Inside the android's back we need one carrier for its electronics that also holds the four torso shells. x counts from the body's middle, heights from the floor.

It goes on the back of a 40 mm wide spine, with M5 threads at x ±10, heights 1085 and 1306. In front, shell posts take screws from behind at x ±78, heights 1075, 1115, 1150 and 1296. The rear shells are screwed on from behind with M4, at x ±56, heights 1072 and 1112, and at x ±64, heights 1140 and 1306.

Behind it stand a 110 mm square board (holes at x ±50, heights 1127 and 1227) and a computer (x ±46, heights 1242 and 1294), both on M3 studs. Leads leave both side edges of the board and must get to the front. The shells leave room for x ±100.

A visitor may push the chest with 400 N. 60 a year.

Everything meets in one plane, so a flat plate does it: 5052, 4 mm thick, 176 x 255, laser-cut, with its threads tapped in a jig. It is anodised black.

Thickness follows from the threads. 4 mm gives an M4 screw nearly six turns, and no nuts are needed behind the boards. Strength comes with it. The chest shell bears on the posts at 1150 and 1296 only. At worst all 400 N land on one upper post, 68 mm beyond the spine's screws. From the 39 mm band above the window the load spreads at about 45 degrees, so that some 84 mm of the plate's height carries it at the screws: 400 × 68 / (84 × 4² / 6), about 121 MPa. 5052-H32 yields at 160 MPa or more, so the plate holds, with about a third in hand.

The front shells' screws pass through 4.5 holes into their posts. The rear shells' screws and the studs go into threads in the plate. So the back can come off while the front stays put.

For the leads I cut a window 20 x 118 beside each edge of the board. It ends between the post holes at 1150 and 1296, and leaves a 7 mm strip outside it.

The part in FreeCAD (millimetres):

```python
"""Board tray. y = 0 lies 1177 above the floor, at the middle of the square board; the face at z = 4 goes on the spine."""

import FreeCAD as App
import Part
from FreeCAD import Vector


def oblong(x0, x1, y0, y1, thick, radius):
    """A plate on z = 0 with rounded corners."""
    box = Part.makeBox(x1 - x0, y1 - y0, thick, Vector(x0, y0, 0))
    return box.makeFillet(radius, [e for e in box.Edges if e.BoundBox.ZLength > thick / 2])


def flipped(points):
    return [(-x, y) for x, y in points]


def pairs(*points):
    return [*points, *flipped(points)]


CLEAR = {2: 2.4, 3: 3.4, 4: 4.5, 5: 5.5, 6: 6.6, 8: 9}


def sheet_holes(kind, d, spots, thick):
    """Holes through a sheet that lies on z = 0. "clear" takes a screw of size d."""
    d = CLEAR[d] if kind == "clear" else d
    return [Part.makeCylinder(d / 2, thick, Vector(x, y, 0)) for x, y in spots]


TRAY_T = 4
TRAY_SCREWS = pairs((10, 1085), (10, 1306))
CHEST_POSTS, PELVIS_POSTS = pairs((78, 1150), (78, 1296)), pairs((78, 1075), (78, 1115))
BACK_WELLS, SEAT_WELLS = pairs((64, 1140), (64, 1306)), pairs((56, 1072), (56, 1112))
BOARD_Z = 1177
BOARD_HOLES = pairs((50, 50), (50, -50))
COMPUTER_Z, COMPUTER_HOLES = 1268, pairs((46, 26), (46, -26))


def lowered(spots, by):
    return [(x, z - by) for x, z in spots]


TRAY_HOLES = (sheet_holes("clear", 5, lowered(TRAY_SCREWS, BOARD_Z), TRAY_T) + sheet_holes("clear", 4, lowered(CHEST_POSTS + PELVIS_POSTS, BOARD_Z), TRAY_T)
              + sheet_holes("tap", 4, lowered(BACK_WELLS + SEAT_WELLS, BOARD_Z), TRAY_T) + sheet_holes("tap", 3, BOARD_HOLES + lowered(COMPUTER_HOLES, BOARD_Z - COMPUTER_Z), TRAY_T))


def make_board_tray():
    ways = [oblong(x, x + 20, 1160 - BOARD_Z, 1278 - BOARD_Z, TRAY_T, 6) for x in (61, -81)]  # for the cables
    plate = oblong(-88, 88, 1062 - BOARD_Z, 1317 - BOARD_Z, TRAY_T, 6)
    return plate.cut(ways + TRAY_HOLES)


result = make_board_tray()
Part.show(result)
```
